- Closes a small tube pump in a toy and holds the upper end of its rotor's pin.
- Datum: the pump body's top face, on the rotor's axis.
- Tube: 3.2 mm outside, lying in an open track of 8.6 mm radius, with both ends leaving at x = ±6.4 mm toward y = -14.2.
- Rotor and rollers end 0.15 mm below the datum and must not lift out.
- Pin: 2 mm steel, standing 2 mm above the datum, loose lengthwise.
- Body: two collars, 3.8 mm across and 0.8 mm high, at (0, -13.6) and (10, 6.6), each round a pilot hole for a 2.3 mm screw.
- The rollers push the pin sideways with up to about 8 N. The squeeze on the tube changes with every tenth of a millimetre that the pin moves.
- No adjusting at assembly. 100,000 a year.

The cover is a bearing more than a lid, so its place matters. Screws alone in 2.6 mm holes would let it shift 0.15 mm each way. I give it two sockets of 3.9 mm that fit over the collars, which leaves 0.05 mm.

The pin runs into a blind socket, 2.04 mm across and 2.2 mm deep, with a 0.3 mm lead-in. Its 1 mm roof shuts the pin in. At 8 N the socket's wall carries 8 / (2 x 1.7) = 2.4 MPa, which ABS bears easily.

The plate is 1.4 mm thick and follows the pump body, covering the track and both ends of the tube. It thickens to 2 mm at the two screws, where the sockets take away 0.9 mm. Plate, ears and pin boss all rise on one side and the sockets open on the other, so it is injection moulded in a straight pull.

The model, in build123d:

```python
"""Pump cover. The datum, on the rotor's axis at the pump body's top face, lies at (-14.5, 0, 18.2)."""

import math
from build123d import *

GAP = 0.2  # room past the end of a pin
SMALL_CLEAR = 2.6
FEED_TUBE = (3.2, 1.6)
CASE_WALL, END_PLAY = 1.4, 0.15
MODULE = 0.5
WHEEL_TEETH = 24
PINION_TEETH = 10
PUMP_TEETH = 30
TAKE_OFF_TEETH = 28
WORM_R = 2.5
WHEEL_W = 2.5
MOTOR_Y = -14
PUMP_X = -MODULE * (PUMP_TEETH + TAKE_OFF_TEETH) / 2
WHEEL_Y = MOTOR_Y + WORM_R + MODULE * WHEEL_TEETH / 2
WHEEL_X = PUMP_X - math.sqrt((MODULE * (PINION_TEETH + PUMP_TEETH) / 2) ** 2 - WHEEL_Y ** 2)
GEAR_Z = (7.9, 10)
PIN_END = 11.2
CASE_SCREWS = [(-23.6, -23), (-14.5, 13.6), (28.6, 9), (3, -29)]
LOCATOR_D, LOCATOR_H, LOCATOR_PLAY = 3.8, 0.8, 0.1  # collars round the screws set the cover on the pump body
PIN_SOCKET = 2.04
PUMP_R, PUMP_WRAP, PUMP_BEND, PUMP_END, PUMP_H = 7, 15, 10, -13, 5.8  # 9 ml a minute
PUMP_Z = (PIN_END + GAP + 1, PIN_END + GAP + 1 + PUMP_H)  # floor and top of the pump's track
COVER_SCREWS = [(PUMP_X, PUMP_END - 0.6), (PUMP_X + 10, 6.6)]
COVER_EAR_R, COVER_EAR_T = 2.6, 2
FLANGE_T = 1.2


def slope(degrees):
    return math.tan(math.radians(degrees))


def shape(points, radius=0):
    """A flat outline through points, with rounded corners."""
    with BuildSketch() as sketch:
        Polygon(*points, align=None)
        if radius:
            fillet(sketch.vertices(), radius)
    return sketch.face()


def plate(x0, x1, y0, y1, radius=0):
    return shape([(x0, y0), (x1, y0), (x1, y1), (x0, y1)], radius)


def post(x, y, d, z0, z1, angle=0):
    """A round post or hole that is d across at z0."""
    at = Plane((x, y, z0), x_dir=(1, 0, 0), z_dir=(0, 0, z1 - z0))
    high = abs(z1 - z0)
    return Solid.make_cone(d / 2, d / 2 - high * slope(angle), high, at) if angle else Solid.make_cylinder(d / 2, high, at)


def turned(profile, x=0, y=0):
    """A profile of (radius, z) points turned about z. A point in a list is the middle of an arc."""
    loop = [*profile, profile[0]]
    with BuildPart() as part:
        with BuildSketch(Plane.XZ):
            with BuildLine():
                for k, (start, end) in enumerate(zip(loop, loop[1:])):
                    if isinstance(end, list):
                        ThreePointArc(start, tuple(end), loop[k + 2])
                    elif not isinstance(start, list):
                        Line(start, end)
            make_face()
        revolve(axis=Axis.Z)
    return Pos(x, y, 0) * part.solid()


PUMP_LEG = PUMP_R * math.cos(math.radians(PUMP_WRAP)) - PUMP_BEND * (1 - math.cos(math.radians(PUMP_WRAP)))
PINS = [(WHEEL_X, WHEEL_Y, -WHEEL_W / 2 - END_PLAY, PIN_END), (PUMP_X, 0, GEAR_Z[0] - END_PLAY, PUMP_Z[1] + 2), (0, 0, 5.25, PIN_END)]  # x, y, top of its boss, upper end
TRACK_R = PUMP_R + FEED_TUBE[0] / 2


def pump_outline():
    with BuildSketch() as sketch:
        with Locations((PUMP_X, 0)):
            Circle(TRACK_R + CASE_WALL)
        add(plate(PUMP_X - PUMP_LEG - 3.9, PUMP_X + PUMP_LEG + 3.9, PUMP_END - FLANGE_T - 1.6, -1.2))
        with Locations(*COVER_SCREWS):
            Circle(COVER_EAR_R)
    return sketch.face()


def case_sockets(screws=CASE_SCREWS, z=0):
    """They take the locating collars of the piece below."""
    return [post(x, y, LOCATOR_D + LOCATOR_PLAY, z - 1, z + LOCATOR_H + LOCATOR_PLAY) for x, y in screws]


def pin_socket(x, y, z0, z1):
    """A blind socket, with its lead-in at z0, that shuts a gear's pin in."""
    return turned([(0, z0), (PIN_SOCKET / 2 + 0.3, z0), (PIN_SOCKET / 2, z0 + 0.3), (PIN_SOCKET / 2, z1), (0, z1)], x, y)


high, end = PUMP_Z[1], PINS[1][3]
with BuildPart() as cover:
    with BuildSketch(Plane.XY.offset(high)):
        add(pump_outline())
    extrude(amount=CASE_WALL)
    with Locations(*((x, y, high) for x, y in COVER_SCREWS)):  # ears, with sockets for the pump body's collars
        Cylinder(COVER_EAR_R, COVER_EAR_T, align=(Align.CENTER, Align.CENTER, Align.MIN))
        Hole(SMALL_CLEAR / 2)
    add(case_sockets(COVER_SCREWS, high), mode=Mode.SUBTRACT)
    with Locations((PUMP_X, 0, high)):  # socket for the pump gear's pin
        Cylinder(2.3, end + 1.2 - high, align=(Align.CENTER, Align.CENTER, Align.MIN))
    add(pin_socket(PUMP_X, 0, high, end + GAP), mode=Mode.SUBTRACT)

result = cover.part
```
